A latching switch sits inside a toy's control box, and the child's finger has to reach it through the front. Design the cap between them, 20,000 a year.

Measure depth from the outside of the front. The hole is round, 8.9 mm behind a 0.4 mm chamfer and slightly narrower further in, and goes 3.5 mm deep; behind that there is free room round it, out to 5 mm from its axis, where a screw boss stands on one side. The switch's plunger is 3 mm across, and its end stands 2 mm deep, on the hole's axis. The switch's body begins at 6.9 mm. One press moves the plunger 1 mm, and its spring pushes it back.

At rest the cap should lie level with the front, so that it isn't pressed by accident. It mustn't fall out of the hole or off the plunger when the toy is shaken or turned over, and it goes on from behind before the box is closed.

To lie level with the front and still reach the plunger, the cap is a round post 8.4 mm across and 3.5 mm high. It clears the hole by about 0.2 mm all round, so it slides without catching.

A flange 9.6 mm across and 1 mm thick stays behind the front. It is wider than the hole, so the cap can't come out, and it sets the rest position. It reaches 4.8 mm from the axis, and so clears the screw boss by 0.2 mm. Pressed by 1 mm, the cap's underside is 5.5 mm deep and still clears the switch's body by 1.4 mm.

The plunger enters a blind bore 2.5 mm deep. The bore is 3.1 mm wide, but six small ribs narrow it to 2.8 mm. They crush a little on the 3 mm plunger and hold the cap on, whatever the mould's small errors.

It is an ABS moulding. A ring-shaped groove round the bore leaves walls of about 1 mm, so the top doesn't sink. The upper edge has a 0.4 mm radius for the finger.

The model, in CadQuery:

```python
"""Power button. Its flange stays behind the front; ribs in its bore grip the switch's plunger.
z = 0 is the upper face of the flange, 3.5 mm deep in the front, and z runs outward to the finger."""

import cadquery as cq

DRAFT = 0.6
BITE, NIB = 0.2, 0.25           # interference of the crush ribs, twice a moulding's tolerance; radius of such a rib
BOX_WALL = 2
POWER_D = 8.4


def knurl(d, crest, ribs=6):
    """A round section with narrow ribs, which stand out of a pin or into a hole as far as the crest diameter."""
    out = crest > d
    return (
        cq.Sketch()
        .circle(d / 2)
        .parray(crest / 2 + (-NIB if out else NIB), 0, 360, ribs)
        .circle(NIB, mode="a" if out else "s")
        .reset()
    )


PLUNGER = 3

high = BOX_WALL + 1.5
button = (
    cq.Workplane("XY")
    .circle(POWER_D / 2)
    .extrude(high, taper=DRAFT)
    .faces(">Z")
    .edges()
    .fillet(0.4)
)
flange = cq.Workplane("XY").circle((POWER_D + 1.2) / 2).extrude(-1)

below = cq.Workplane("XY", origin=(0, 0, -1))
groove = below.circle(POWER_D / 2 - 1).circle(PLUNGER / 2 + 1).extrude(2.5)
bore = below.placeSketch(knurl(PLUNGER + 0.1, PLUNGER - BITE)).extrude(2.5)

result = button.union(flange).cut(groove).cut(bore)
```
